The main spring of our switch stands between two crank pins and swings with them. Two telescoping pieces keep it straight; design the outer one.

Its datum is its own crank pin, 15.94 mm in diameter, with 16 mm of width for the part. The spring is 45 mm outside and 33.8 mm inside, and must be seated 16.5 mm from the pin. It pushes with up to 1,400 N.

The inner piece is an 11.94 mm rod that reaches 80 mm from the other pin, with a wider shoulder 22.5 mm from that pin. The pins are between 98.2 and 135 mm apart, and the distance can change by 37 mm in an estimated 50 ms. The gas round it must not be trapped.

For assembly, a 4 mm pin, square to the crank pins, has to lock both pieces with the crank pins 123.4 mm apart. The rod's hole for it is 68.4 mm from the rod's pin.

It is greased once, for 1,000 close-open cycles at -40 to 50 °C. We make 800 a year.

Rod and crank pin both rub in this part for life with one greasing, so it is 16MnCr5, turned, case-hardened, then ground in the eye and honed in the bore.

The eye is milled to 16 mm wide. On the 15.94 mm pin it sees 1,400 / (15.94 x 16) = 5.5 MPa. A 45 mm flange seats the spring at 16.5 mm, and the 31.8 mm stem leaves 1 mm all round inside the coils.

The stem ends 74 mm from the pin. At the longest distance it still holds 74 + 80 - 135 = 19 mm of the rod. At the shortest, the rod's shoulder is 98.2 - 22.5 = 75.7 mm away, and clears the stem by 1.7 mm.

The 12 mm bore goes down to 16 mm, 2.2 mm past the rod's deepest point at 98.2 - 80 = 18.2 mm. A 3 mm cross hole near its floor lets the gas out ahead of the rod. Another of 4 mm, at 55 mm, takes the assembly pin.

The part in CadQuery (millimetres):

```python
"""Guide sleeve."""

import cadquery as cq
from math import radians, tan

ROOT_R = 0.5  # in the inside corners of hardened pieces
CRANK_PIN_D = 16
EYE_W = 16
EYE_R = 13
EYE_SEAT = 16.5
GUIDE_D = 12
SLEEVE_L = 74
SPRING_D = 45
SPRING_WIRE = 5.6
SLEEVE_FLOOR = 16
VENT_D = 3
HOLD_D, HOLD_AT = 4, 55  # a fitter's pin through sleeve and rod keeps the spring at its fitted length during assembly, and is then drawn out

seat, r, bore = SPRING_D / 2, SPRING_D / 2 - SPRING_WIRE - 1, GUIDE_D / 2

# An eye on a crank pin, a seat for the spring, and a stem inside it.
sleeve = (
    cq.Workplane("XZ")
    .moveTo(0, -EYE_R)
    .lineTo(EYE_R - 12, -EYE_R)
    .tangentArcPoint((12, 12))
    .lineTo(EYE_R, EYE_R - ROOT_R)
    .tangentArcPoint((ROOT_R, ROOT_R))
    .lineTo(seat, EYE_R)
    .lineTo(seat, EYE_SEAT)
    .lineTo(r + ROOT_R, EYE_SEAT)
    .tangentArcPoint((-ROOT_R, ROOT_R))
    .lineTo(r, SLEEVE_L - 2)
    .lineTo(r - 2, SLEEVE_L)
    .lineTo(bore, SLEEVE_L)
    .lineTo(bore, SLEEVE_FLOOR)
    .lineTo(0, SLEEVE_FLOOR - bore * tan(radians(20)))
    .close()
    .revolve(360, (0, 0, 0), (0, 1, 0))
)

# flat sides of the eye
sides = (
    cq.Workplane("XY")
    .pushPoints([(0, -(EYE_W + 10) / 2), (0, (EYE_W + 10) / 2)])
    .box(2 * seat, 10, 2 * EYE_R)
    .edges("|X")
    .fillet(ROOT_R)
)
crank_pin = cq.Workplane("XZ").circle(CRANK_PIN_D / 2).extrude(EYE_W / 2, both=True)
hold = (
    cq.Workplane("YZ", origin=(0, 0, HOLD_AT))
    .circle(HOLD_D / 2)
    .extrude(SPRING_D / 2, both=True)
)
# lets the gas out ahead of the rod
vent = (
    cq.Workplane("XZ", origin=(0, 0, SLEEVE_FLOOR + VENT_D))
    .circle(VENT_D / 2)
    .extrude(seat, both=True)
)

result = sleeve.cut(sides).cut(crank_pin).cut(hold).cut(vent)
```
